Job: keep the end of a compression spring in its place on a flat steel plate. One is needed at each end of the spring, so 24 a year.

The spring is wound from 5 mm wire, 40 mm in outside diameter, so 30 mm inside. It presses a swinging arm. The plate at the moving end tilts with the arm, by up to 24° one way and 8° the other, and the spring must not bind or jump off.

Both plates are 8 mm structural steel with a 12.3 mm hole on the spring's axis. The pilot has to stay in its plate for good, and nothing may stand out on the plate's far side. At the moving end the arm, 12 mm thick, is welded edge-on to that side, right across the hole. The spring itself rests on the plate. Conditions are damp, with some vibration.

The plate carries the spring's force, so the pilot only has to centre it. A short stepped peg is enough, turned from S355, which welds readily to the plates.

The shank is 12 mm in diameter and 8 mm long. It drops into the 12.3 mm hole, ends flush with the far side and is welded there, in the groove that its chamfer leaves. The bead is then ground flush. At the moving end both must be done before the plate is welded to the arm, which covers the hole. The head's step lies on the plate and sets the depth.

The head is 26 mm in diameter, which leaves 2 mm all round inside the spring. A close fit would rub on the coils each time the arm tilts. It stands 14 mm high, nearly three wire diameters, so the first coils stay caught when the spring leans. Chamfers of 1 mm at both ends lead the spring over the head and the shank into its hole.

CAD program (build123d, mm):

```python
"""Spring pilot."""

from build123d import *

SPINE = 8
SPRING_D = 40
SPRING_WIRE = 5
PILOT_D = 12


def outline(corners):
    """A polygon; a third number rounds that corner."""
    with BuildSketch() as sketch:
        Polygon(*[corner[:2] for corner in corners], align=None)
        for corner in corners:
            if len(corner) == 3 and corner[2]:
                fillet(sketch.vertices().sort_by_distance((*corner[:2], 0))[0], corner[2])
    return sketch.sketch


def turned(profile, mode=Mode.ADD):
    revolve(Plane.XZ * outline(profile), Axis.Z, mode=mode)


def stepped(steps, bores=(), edge=0.5):
    """A turned profile from (diameter, from, to) steps outside and inside, with its four ends chamfered."""
    def side(run, way):
        points = [(d / 2, z) for d, start, end in run for z in (start, end)]
        (r0, z0), (r1, z1) = points[0], points[-1]
        return [(r0 - way * edge, z0), (r0, z0 + edge), *points[1:-1], (r1, z1 - edge), (r1 - way * edge, z1)]
    return side(steps, 1) + (side(bores, -1)[::-1] if bores else [(0, steps[-1][2]), (0, steps[0][1])])


with BuildPart() as pilot:
    turned(stepped([(PILOT_D, -SPINE, 0), (SPRING_D - 2 * SPRING_WIRE - 4, 0, 14)], edge=1))

result = pilot.part
```
